This plate is the backbone of a small racing quadcopter: it joins four arms, carries the control boards and has the battery strapped beneath it. From its centre, with x across and y toward the tail, each arm lies on the upper face, 10 mm wide at its root, and is held by M3 button screws from below at (±14.2, ±31.7) and (±27.1, ±42.8). The boards need M3 holes on centred squares of 20 and 30.5 mm. At full throttle each arm pulls up with 82 N at its outer screw and presses down with 64 N at the inner one; a crash can more than triple that. The screw heads are 5.7 mm across and need solid seats. It flies, so every gram counts, and it lands on wet grass. We need 500 a year.

Four arm moments meet in this plate, so it has to be stiff and light. I take aluminium 7075-T6, 4 mm thick, milled from 8 mm plate and anodised against the wet.

Four rounded triangular windows leave an X of ribs. Two slanted ovals lighten the tail. The outline draws in at the waist and ends in a lobe under each outer screw, about 63 by 95 mm overall.

Pockets 3 mm deep in the underside take out about 7 g and leave a 1 mm floor. They stop short of the holes, so every arm screw's head sits on full thickness. All are cut from one side, with 1.9 mm corners that a 3 mm cutter can follow. The upper face stays whole under the arms.

The arm screws enter from below, so their 3.2 mm holes have a 0.3 mm lead-in there. Both faces have 0.4 mm chamfers, which spare the battery strap and the cables.

The part in CadQuery (millimetres):

```python
"""Bottom plate."""

import cadquery as cq
from math import cos, radians, sin, tan

BOTTOM_T = 4
EDGE_CHAMFER = 0.4  # arms and bottom plate
POCKET_FLOOR = 1  # pockets under the arms and the bottom plate keep aluminium near the mass of carbon
POST_X, POST_Y = 14.2, 31.7
SWEEP = 40.7  # from the crosswise axis
BOLT_PITCH = 17
QUARTERS = [(-1, -1), (1, -1), (1, 1), (-1, 1)]
M3_CLEAR = 3.2
LEAD_IN = 0.3  # on bolt holes, bores and keys
BOLT_SINK_D = M3_CLEAR + 2 * LEAD_IN
STACK_PATTERNS = (20, 30.5)  # standard flight controller squares, M3
WAIST_X, WAIST_R = 16.8, 40  # corners of the outline before rounding, and their radii
HIP, HIP_R = (19.6, 15.2), 9
FLANK, FLANK_BLEND_R = (17.5, 28.8), 18
CROTCH_Y, CROTCH_R = 30.9, 15
LOBE_END, LOBE_W, LOBE_END_R = 4.5, 8, 3.6
END_WINDOW = (3.6, 15, 10)  # apex, base and half width of the triangle before rounding
SIDE_WINDOW = (2.8, 13.2, 9.4)
WINDOW_TIP_R, WINDOW_R = 2.2, 3
OVAL_AT, OVAL_L, OVAL_W, OVAL_ANGLE = (5.1, 22.8), 8.6, 5.2, 45
POCKET_R = 1.9  # the pockets leave the full thickness round every hole and along every edge
DECK_POCKETS = [(-24.4, 21, 15.4), (30.2, 21, 4)]  # y, width and length
FLANK_POCKET_AT, FLANK_POCKET = (14.5, 23.5), (5, 8.2)
LOBE_POCKET = [(3.8, -3.3), (13.2, -2.5), (13.2, 3.7), (3.8, 4.9)]  # along and across the arm


def on_arm(along, across=0):
    """A point of the rear right arm, from its inner bolt; across is positive toward the tail."""
    c, s = cos(radians(SWEEP)), sin(radians(SWEEP))
    return POST_X + along * c - across * s, POST_Y + along * s + across * c


def four(x, y):
    """A point in each quarter of the frame."""
    return [(sx * x, sy * y) for sx, sy in QUARTERS]


def both_sides(half):
    """Corners of the right half, followed by their mirror images."""
    return half + [(-x, y, r) for x, y, r in reversed(half) if x]


def outline(corners):
    """A closed wire with corners (x, y, radius)."""
    points = [cq.Vector(x, y, 0) for x, y, _ in corners]
    arcs = []
    for i, (point, corner) in enumerate(zip(points, corners)):
        r = corner[2]
        to_last = (points[i - 1] - point).normalized()
        to_next = (points[(i + 1) % len(points)] - point).normalized()
        half_angle = to_last.getAngle(to_next) / 2
        reach = r / tan(half_angle)
        middle = point + (to_last + to_next).normalized() * (r / sin(half_angle) - r)
        arcs.append((point + to_last * reach, middle, point + to_next * reach))
    edges = []
    for i, arc in enumerate(arcs):
        edges += [cq.Edge.makeLine(arcs[i - 1][2], arc[0]), cq.Edge.makeThreePointArc(*arc)]
    return cq.Wire.assembleEdges(edges)


OUTER_BOLT = on_arm(BOLT_PITCH)
ARM_BOLTS = four(POST_X, POST_Y) + four(*OUTER_BOLT)
STACK_HOLES = [p for side in STACK_PATTERNS for p in four(side / 2, side / 2)]

quarter = [(*HIP, HIP_R), (*FLANK, FLANK_BLEND_R),
           (*on_arm(BOLT_PITCH + LOBE_END, -LOBE_W / 2), LOBE_END_R), (*on_arm(BOLT_PITCH + LOBE_END, LOBE_W / 2), LOBE_END_R),
           (0, CROTCH_Y, CROTCH_R)]
half = [(x, -y, r) for x, y, r in reversed(quarter)] + [(WAIST_X, 0, WAIST_R)] + quarter

# Four windows round an X rib
windows = []
for (apex, base, wide), turns in ((END_WINDOW, (90, 270)), (SIDE_WINDOW, (0, 180))):
    window = outline([(apex, 0, WINDOW_TIP_R), (base, -wide, WINDOW_R), (base, wide, WINDOW_R)])
    windows += [window.moved(cq.Location((0, 0, 0), (0, 0, 1), turn)) for turn in turns]

profile = cq.Workplane("XY").newObject([outline(both_sides(half)), *windows]).toPending()
# Two ovals behind the stack
for side in (-1, 1):
    profile = profile.pushPoints([(side * OVAL_AT[0], OVAL_AT[1])]).slot2D(OVAL_L, OVAL_W, side * OVAL_ANGLE)

plate = (
    profile.extrude(BOTTOM_T)
    .faces("|Z").edges().chamfer(EDGE_CHAMFER)
    .faces("<Z").workplane(origin=(0, 0, 0))
    .pushPoints(STACK_HOLES).hole(M3_CLEAR)
    .pushPoints(ARM_BOLTS).cskHole(M3_CLEAR, BOLT_SINK_D, 90)
)

# Pockets in the underside
pockets = cq.Workplane("XY")
for y, width, length in DECK_POCKETS:
    pockets = pockets.pushPoints([(0, y)]).rect(width, length)
pockets = pockets.pushPoints(four(*FLANK_POCKET_AT)).rect(*FLANK_POCKET)
for corners in zip(*[four(*on_arm(*corner)) for corner in LOBE_POCKET]):
    pockets = pockets.polyline(list(corners)).close()
pockets = pockets.extrude(BOTTOM_T - POCKET_FLOOR).edges("|Z").fillet(POCKET_R)

result = plate.cut(pockets)
```
